- Carries a laser's beam housing beside a column and rides up and down with the lift.
- Datum: the column's axis, on the lift carriage's top face; x toward the back of the column, y toward the machine's rear.
- The column with its cap fills x -34 to 29, y -60 to 60, its front corners rounded by 5 mm, and must pass freely.
- Carriage: two arms 10 mm thick, centred on y ±66, from x -36 to -2, with M5 threads from above at x -28 and -10.
- Beam housing: 86 mm wide, centred on x -111, flat underneath. M5 threads at x -131 and -91, y -57 and 58. It must adjust 10 mm each way along y.
- Two brackets below, on y ±66, butt against the arms' ends, 38 mm deep there, and have M5 threads at x -70 and -46.
- Load: 90 N of optics, and a 200 N push down at x -98, y -287.
- 200 a year.

The housing hangs to one side of a column that has to pass through, so the shelf is a fork: a broad plate for the housing, with two prongs on the carriage's arms. The gap is 122 mm wide, 1 mm clear on each side of the column and 2 mm in front of its cap.

I mill it from 10 mm 6061 plate. The push at the far end loads the front arm with 200 x 353 / 132 = 535 N. Its lever to the arm's end is 62 mm. The prong is 13 mm wide there. Alone it would see about 150 MPa from the push, below the alloy's 240 MPa yield, and the brackets take most of that.

Four slots, 5.5 mm wide with 20 mm between end centres, give the housing its 10 mm each way. The bracket screws are countersunk, because the housing's edge covers the outer ones. The gap's inner corners have 5.5 mm radii for a stout cutter.

The part in CadQuery (millimetres):

```python
"""Lift shelf."""

import cadquery as cq

CLEAR = {3: 3.4, 4: 4.5, 5: 5.5, 6: 6.6, 8: 9, 12: 13.5}
COLUMN_AT = (282, 464)  # the column's axis, from the machine's front left corner
SHELF_T = 10
SHELF, SHELF_STEP = (-154, -2, -106, 84), -68
CHEEK_X, CHEEK_Y, CHEEK_T = -36, 66, 10
SHELF_SCREWS = [(x, a * CHEEK_Y) for x in (-28, -10) for a in (-1, 1)]
GUSSET_SCREWS = (-70, -46)
BEAM_AT = (171, 305)
BEAM_BOLTS = [(a, y) for a in (-20, 20) for y in (102, 217)]
SHELF_SLOTS = [(x + BEAM_AT[0] - COLUMN_AT[0], y + BEAM_AT[1] - COLUMN_AT[1]) for x, y in BEAM_BOLTS]


def countersunk(body, places, m):
    """For ISO 10642."""
    return body.pushPoints(places).cskHole(CLEAR[m], 2.24 * m, 90)


(x0, x1, y0, y1), gap, ear = SHELF, CHEEK_Y - CHEEK_T / 2, CHEEK_Y + 8
shelf = (
    cq.Workplane("XY")
    .polyline([(x0, y0), (SHELF_STEP, y0), (SHELF_STEP, -ear), (x1, -ear), (x1, -gap),
               (CHEEK_X, -gap), (CHEEK_X, gap), (x1, gap), (x1, y1), (x0, y1)])
    .close()
    .extrude(SHELF_T)
    .edges("|Z and (<X or <Y or >Y)")
    .fillet(3)
    .edges(cq.selectors.NearestToPointSelector((SHELF_STEP, -ear, SHELF_T / 2)))
    .fillet(6.5)
    .edges("|Z")
    .edges(cq.selectors.BoxSelector((CHEEK_X - 1, -gap - 1, 0), (CHEEK_X + 1, gap + 1, SHELF_T)))
    .fillet(5.5)
)
shelf = (
    shelf.faces(">Z")
    .workplane(origin=(0, 0, SHELF_T))
    .pushPoints(SHELF_SLOTS)
    .slot2D(20 + CLEAR[5], CLEAR[5], 90)
    .cutThruAll()
    .pushPoints(SHELF_SCREWS)
    .hole(CLEAR[5])
)
shelf = countersunk(shelf, [(x, a * CHEEK_Y) for x in GUSSET_SCREWS for a in (-1, 1)], 5)

result = shelf
```
